Four posts of each machine guard need a small foot, 80 a year. The post is a 40 mm square tube with a 2 mm wall, and is welded on top of the foot. Take its axis as the datum, x along the fence panel. The next panel's post touches this one at x = -20, so the foot must stop there. The two posts are bolted together, which keeps them upright; the foot only has to stop the post from sliding, with one M10 anchor in concrete. The anchor's nut is tightened after the fence stands. People walk past, so allow no more than 10 mm beyond the post on either side. Along +x it is free to 67 mm, under the panel's mesh; beyond that, at the rear corner, two 5 mm cables cross the floor at x = 70 and 85.

Because the neighbouring post takes the tipping, one anchor beside the post is enough, and the foot can be a plain tab.

It is laser-cut from 6 mm S235, 80 × 40 mm. It starts flush with the post at x = -20, keeps to the post's width, and runs 40 mm out under the panel, so nobody trips on it. The 11 mm hole lies at x = 42. That is 22 mm from the post's face, enough to get a socket on the anchor's nut, and leaves 12.5 mm of metal at the end.

The two free corners are rounded to 6 mm; the two under the post stay square. The tab is powder-coated with the welded panel.

The part in CadQuery (millimetres):

```python
"""Fence tab."""

import cadquery as cq

CLEAR = {3: 3.4, 4: 4.5, 5: 5.5, 6: 6.6, 8: 9, 10: 11, 12: 13.5, 16: 17.5, 20: 22}

TUBE = 40
FOOT = (150, 6, 105)


def make_fence_tab():
    return (
        cq.Workplane("XY", origin=(-TUBE / 2, 0, 0))
        .box(2 * TUBE, TUBE, FOOT[1], centered=(False, True, False))
        .edges("|Z and >X")
        .fillet(6)
        .faces(">Z")
        .workplane(origin=(TUBE + 2, 0, 0))
        .hole(CLEAR[10])
    )


result = make_fence_tab()
```
